A hollow cross-shaped box stiffens the underside of a floating table top. This part forms the side and end walls of one of its two longer arms. Distances are from the table's centre, along and across the arm.

- Above: the top plate, which ends at 450 mm.
- Inner end: two upright webs, 2 mm thick and 150 mm high, end at 175 mm. Their outer faces are 160 mm either side of the centreline, and the arm's walls continue them.
- Below: a floor sheet, 316 mm wide and 1.5 mm thick, lies between the walls, flush with their lower edges.
- Threaded bars are welded inside along the upper edges.
- Spring housings on both sides need everything beyond 175 mm from the centreline.
- Shear load: 1.2 kN. Mass counts, as the arm floats.

Make 200 a year.

Three walls in one piece save two corner welds per arm. The part is a U of 2 mm S235, laser cut flat and bent twice, with the open end towards the webs.

It is 320 mm wide outside, so its walls run on in line with the webs and leave 15 mm to the housings' zone. The 316 mm inside takes the floor sheet. At 270 mm long, from 175 to 445 mm, it stops 5 mm short of the plate's edge, so it does not jut out, though its end wall shows below the plate. The 150 mm height matches the webs.

Two walls of 2 x 150 mm carry 1.2 kN at 2 MPa, so strength does not set the thickness. Depth gives the stiffness, and thin sheet keeps the arm to about 2 kg. The bends have a 2 mm inside radius, which the floor's corners follow.

The part in CadQuery (millimetres):

```python
"""Box long arm. Its origin is on the centreline at the open end, 175 mm from the table's centre, level with the lower edges; +x points outward."""

import cadquery as cq

BOX_D = 890
BOX_ARM = 320
BOX_H = 150
BOX_WEB_L = 350  # the webs begin the long arms' walls, which keeps those within the brake's reach
BOX_LONG_ARM = (BOX_D - BOX_WEB_L) / 2
BOX_WALL = 2
BOX_BEND_R = 2
BOX_INSIDE = BOX_ARM - 2 * BOX_WALL
length = BOX_LONG_ARM

inside = (
    cq.Workplane("XY")
    .box(length - BOX_WALL, BOX_INSIDE, BOX_H, centered=(False, True, False))
    .edges("|Z and >X")
    .fillet(BOX_BEND_R)
)

arm = (
    cq.Workplane("XY")
    .box(length, BOX_ARM, BOX_H, centered=(False, True, False))
    .edges("|Z and >X")
    .fillet(BOX_BEND_R + BOX_WALL)
    .cut(inside)
)

result = arm
```
